Three idle rolls press down on steel strip to straighten it, which makes 360 a year. Measured from the roll's middle, each turns in two 25 x 52 x 23 mm spherical roller bearings whose inner rings start at 296 on both sides and seat on a 31 mm shoulder; the walls begin at 295 and end at 335. Strip up to 500 wide passes at 15 m/min with scale on it, the worst load is 18 kN spread over the middle 300 mm, and the next rolls in the row are 82 mm away.

Stiffness decides the diameter, since a bent roll leaves wavy strip. At 76 mm the roll bends 0.23 mm under 18 kN between bearings 615 mm apart, and 6 mm stay free to the next roll.

The face is 560 mm long, 30 mm more than the widest strip on each side. Beyond it the roll steps down to 55 mm and then to the 31 mm bearing shoulder, so nothing thicker than that shoulder enters the wall.

Each journal carries 9 kN, 11.5 mm outside its shoulder: 104 N m, or 67 MPa in 25 mm. A root radius of 0.6 mm eases the corner. The journals are ground to 25.01 mm for a tight inner ring and end at 329, inside the wall.

C45 is turned, then induction-hardened against scale, ground and hard-chromed.

The model, in build123d:

```python
"""Upper work roll."""

from math import acos, sin, tan
from build123d import *

TIGHT = 0.02  # interference of the seats of rolling bearings, bushes and keys
FRAME_IN = 295
FRAME_T = 40
FRAME_OUT = FRAME_IN + FRAME_T
ROLL_D = 76
ROLL_HALF = 280
JOURNAL_END = FRAME_OUT - 6
UPPER_BEARING = (25, 52, 23, 31, 46)
SPHERICAL_Y = FRAME_IN + 1


def contour(*corners, mode=Mode.ADD):
    """Sketches a closed outline; a corner's third value is its radius."""
    runs = []
    for before, here, after in zip(corners[-1:] + corners[:-1], corners, corners[1:] + corners[:1]):
        p = Vector(here[:2])
        if len(here) == 2:
            runs.append([p])
            continue
        a, b = (Vector(before[:2]) - p).normalized(), (Vector(after[:2]) - p).normalized()
        half, r = acos(a.dot(b)) / 2, here[2]
        runs.append([p + a * r / tan(half), p + (a + b).normalized() * (r / sin(half) - r), p + b * r / tan(half)])
    edges = []
    for run, following in zip(runs, runs[1:] + runs[:1]):
        if len(run) == 3:
            edges.append(Edge.make_three_point_arc(*run))
        if (run[-1] - following[0]).length > 1e-6:
            edges.append(Edge.make_line(run[-1], following[0]))
    add(Face(Wire(edges)), mode=mode)


def turned(*profile, mode=Mode.ADD):
    """Revolves a profile of (diameter, z) corners about z."""
    with BuildSketch(Plane.XZ, mode=Mode.PRIVATE) as section:
        contour(*[(c[0] / 2, *c[1:]) for c in profile])
    revolve(section.sketch, Axis.Z, mode=mode)


def stepped(start, *steps, bore=0, lead=1, mouth=0, root=0, mode=Mode.ADD):
    """A shaft along z from start; each step is a diameter and the z where it ends.

    lead: chamfer of ends and shoulders; mouth: that of the bore; root: radius under high shoulders. A step of less than 0.2 is a short cone.
    """
    def corner(d, z, neighbour, way):
        if lead and d - neighbour > 2 * lead:
            return [(d - 2 * lead, z), (d, z + way * lead)][::way]
        if 0 < d - neighbour < 0.2:
            return [(d, z + way)]
        return [(d, z, root) if root and neighbour - d > 8 * root else (d, z)]

    profile, z = [], start
    sizes = [0, *[d for d, _ in steps], 0]
    for before, (d, end), after in zip(sizes, steps, sizes[2:]):
        profile += corner(d, z, before, 1) + corner(d, end, after, -1)
        z = end
    turned(*profile, (bore + 2 * mouth, z), (bore, z - mouth), (bore, start + mouth), (bore + 2 * mouth, start), mode=mode)


JOURNAL_ROOT = 0.6


def work_roll(bearing, journal_end, *tail):
    """Its journals are k6."""
    bore, _, _, shoulder, _ = bearing
    seat, neck = bore + TIGHT / 2, SPHERICAL_Y - 6
    stepped(-JOURNAL_END, (seat, -SPHERICAL_Y), (shoulder, -neck), (55, -ROLL_HALF), (ROLL_D, ROLL_HALF), (55, neck), (shoulder, SPHERICAL_Y),
            (seat, journal_end), *tail, root=JOURNAL_ROOT)


with BuildPart() as roll:
    work_roll(UPPER_BEARING, JOURNAL_END)

result = roll.part
```
